One side of a palletizing robot's elbow turns on this short axle, which is fixed in a prong of the lower arm. A separate axle serves the other side.

Depths are from the prong's outer face, inward:
- Prong bore 80 mm, 65 mm long, in a boss 153 mm across at its outer face.
- Eight tapped M10 holes on a 120 mm circle, the first at 22.5°.
- A shim, 0.46 mm nominal and chosen at assembly, lies on the prong's face and sets the bearing preload.
- A seal with an 80 mm bore runs from depth 68 to 78.
- The bearing's inner ring, 65 mm bore and 27 mm wide, starts at depth 80 and must be pushed inward.
- Radial load at the bearing: 30 kN.
- The axle must come out toward the outside with the forearm in place, even after years of dust and grease.
- Quantity: 150 a year.

Everything enters from outside, so a stepped stub with a flange does the whole job. The 79.97 mm shank fills the prong's bore and continues as the seal's running surface. Its shoulder pushes the bearing ring, and the shim under the flange decides how far. The shank is 80.46 mm long to allow for that shim.

The bearing seat is 64.97 mm in diameter and 26 mm long, so the tip stays inside the 27 mm ring.

The load acts 28.5 mm beyond the prong's inner face. There it gives 30,000 × 28.5 / 50,300 = 17 MPa in the 80 mm shank, so the sizes follow from bearing and seal, not from strength.

The flange is 150 x 18 mm, with the eight screw heads sunk. An M12 thread in its centre takes a puller. I turn seat, shank and flange in one chucking from quenched and tempered 42CrMo4 bar, so that they run true.

The model, in build123d:

```python
"""Elbow pin.

z = 0 is the flange's underside, which lies on the shim, 0.46 mm outside the prong's face. z points outward, so the tip is at the bottom.
"""

import math
from collections import namedtuple
from build123d import *

Arc = namedtuple("Arc", "x y r")  # in an outline: an arc about this centre; a plain (x, y, r) is a corner rounded to r
Bore = namedtuple("Bore", "name face d depth lead", defaults=[1])
Holes = namedtuple("Holes", "name face spots d depth tapped head reach point", defaults=[False, None, 0, 140])  # head: counterbore (d, depth); reach: a tapped or reamed hole is drilled on so far
Slot = namedtuple("Slot", "name face d depth")  # for a dowel of this diameter: close on its flanks, and free along the face's x
Bearing = namedtuple("Bearing", "bore outer width shoulder land seal abutment")  # tapered roller; land and seal: its lip seal's bore and width; abutment: the largest ring that clears its cage
Flange = namedtuple("Flange", "d thick circle count screw length")
REAM_STOCK = 0.25
FIT = 0.03  # off a shaft that slides into its bore
SLOT_PLAY, SLOT_LEAD = 2, 0.5  # a dowel's slot is so much longer than wide, and its lead-in so deep; this pin has none
PITCH = {3: 0.5, 4: 0.7, 5: 0.8, 6: 1, 8: 1.25, 10: 1.5, 12: 1.75, 16: 2, 20: 2.5}
TAP_DRILL = {3: 2.5, 4: 3.3, 5: 4.2, 6: 5, 8: 6.8, 10: 8.5, 12: 10.2, 16: 14, 20: 17.5}
CLEARANCE = {3: 3.4, 4: 4.5, 5: 5.5, 6: 6.6, 8: 9, 10: 11, 12: 13.5, 16: 17.5, 20: 22}
COUNTERBORE = {8: 15, 10: 18, 12: 20, 16: 26, 20: 33}
LARGE = Bearing(65, 100, 27, 88, 80, 10, 72)  # 33013, seal 80 x 100 x 10
SEAL_GAP = 2
FLANGE_SHIM = 0.46
ELBOW_FLANGE = Flange(150, 18, 120, 8, 10, 25)
PULLER = (12, 20)  # thread in a stub pin's flange, which draws it out
PRONG_FACE = 163
FOREARM_FACE = 95


def polar(length, angle, start=(0, 0)):
    return (start[0] + length * math.cos(math.radians(angle)), start[1] + length * math.sin(math.radians(angle)))


def spots(circle, count, first=0):
    return [polar(circle / 2, first + 360 * k / count) for k in range(count)]


def face_at(at, level, way=1):
    """A face square to the pin's axis; its z points out of the metal."""
    return Plane((at[0], at[1], level), x_dir=(1, 0, 0), z_dir=(0, 0, way))


def moved(frame, face):
    return Plane(frame.location * face.location)


def flipped(face, level=0):
    return moved(face, face_at((0, 0), level, -1))


def outline(nodes, inset=0):
    """A face bounded by arcs and their tangents, anticlockwise."""
    radii = [n.r if isinstance(n, Arc) else 0 for n in nodes]
    ways = [math.atan2(b[1] - a[1], b[0] - a[0]) - math.asin((rb - ra) / math.dist(a[:2], b[:2]))
            for a, b, ra, rb in zip(nodes, nodes[1:] + nodes[:1], radii, radii[1:] + radii[:1])]
    left = lambda way: Vector(-math.sin(way), math.cos(way))
    bends = []
    for node, come, go in zip(nodes, ways[-1:] + ways, ways):
        centre, r = Vector(node[0], node[1]), node[2]
        if isinstance(node, Arc):
            turn = (go - come) % math.tau
        else:
            turn = (go - come + math.pi) % math.tau - math.pi
            r = math.copysign(r, turn)
            r = r if r * (r - inset) > 0 else inset
            centre += (left(come) + left(go)) * (r / (1 + math.cos(turn)))
        bends.append([centre - left(come + turn * f) * (r - inset) for f in (0, 0.5, 1)])
    edges = []
    for bend, following in zip(bends, bends[1:] + bends[:1]):
        if (bend[0] - bend[2]).length > 1e-6:
            edges.append(Edge.make_three_point_arc(*bend))
        edges.append(Edge.make_line(bend[2], following[0]))
    return Face(Wire(edges))


def turned(profile, on=Plane.XY):
    """A solid of revolution about z from (r, z) corners; a third number rounds the corner."""
    with BuildPart() as part:
        revolve(Plane.XZ * outline([(*p, 0)[:3] for p in profile]), Axis.Z)
    return part.part.moved(on.location)


def pilot_depth(holes):
    return holes.reach or holes.depth + (3 * PITCH[holes.d] if holes.tapped else 0)


def slot_room(f):
    """A dowel's slot with its lead-in."""
    with BuildPart() as part:
        with BuildSketch():
            SlotCenterToCenter(SLOT_PLAY, f.d + FIT)
        extrude(amount=f.depth)
        with BuildSketch(Plane.XY.offset(-SLOT_LEAD)):
            SlotCenterToCenter(SLOT_PLAY, f.d + FIT + 4 * SLOT_LEAD)
        extrude(amount=3 * SLOT_LEAD, taper=45)
    return part.part.moved(flipped(f.face).location)


def cutters(features):
    """What boring, slotting, drilling and tapping take away."""
    tools = []
    for f in features:
        r = f.d / 2
        if isinstance(f, Slot):
            tools.append(slot_room(f))
            continue
        if isinstance(f, Bore):
            mouth = [(r, -f.lead), (r + f.lead, 0), (r + f.lead, 1)] if f.lead else [(r, 1)]
            tools.append(turned([(0, -f.depth), (r, -f.depth), *mouth, (0, 1)], f.face))
            continue
        core, floor = TAP_DRILL[f.d] / 2 if f.tapped else r - REAM_STOCK * bool(f.reach), -pilot_depth(f)
        thread = [(core, -f.depth), (r, -f.depth)] if core < r else []
        mouth = [(r, -f.head[1]), (f.head[0] / 2, -f.head[1]), (f.head[0] / 2, 1)] if f.head else [(r, 1)]
        hole = turned([(0, floor - core / math.tan(math.radians(f.point / 2))), (core, floor), *thread, *mouth, (0, 1)])
        tools += [hole.moved(f.face.location * Pos(*spot)) for spot in f.spots]
    return tools


def flange_spots(flange):
    return spots(flange.circle, flange.count, 180 / flange.count)


ORIGIN = (0, 0)


def blind_thread(d, depth, level, way=1):
    return Holes("end screw", face_at(ORIGIN, level, way), [ORIGIN], d, depth, True)


def flange_holes(flange):
    return Holes("flange holes", face_at(ORIGIN, flange.thick), flange_spots(flange), CLEARANCE[flange.screw], flange.thick + 1, head=(COUNTERBORE[flange.screw], flange.screw + 0.5))


def pin_profile(bearing, flange, shank, seat):
    """From the tip up: bearing seat, a shank that is also the seal's land, the flange."""
    r, land, rim, tip = (bearing.bore - FIT) / 2, (bearing.land - FIT) / 2, flange.d / 2, -shank - seat
    return [(0, tip), (r - 1, tip), (r, tip + 1), (r, -shank), (land - 1, -shank), (land, 1 - shank), (land, 0),
            (rim - 0.5, 0), (rim, 0.5), (rim, flange.thick - 1), (rim - 1, flange.thick), (0, flange.thick)]


ELBOW_SHANK = PRONG_FACE - FOREARM_FACE + LARGE.seal + SEAL_GAP
ELBOW_PIN = pin_profile(LARGE, ELBOW_FLANGE, FLANGE_SHIM + ELBOW_SHANK, LARGE.width - 1)
ELBOW_PIN_THREAD = blind_thread(*PULLER, ELBOW_FLANGE.thick)


def machined(profile, *features):
    with BuildPart() as part:
        revolve(Plane.XZ * outline([(*p, 0) for p in profile]), Axis.Z)
        if features:
            add(cutters(features), mode=Mode.SUBTRACT)
    return part.part


result = machined(ELBOW_PIN, flange_holes(ELBOW_FLANGE), ELBOW_PIN_THREAD)
```
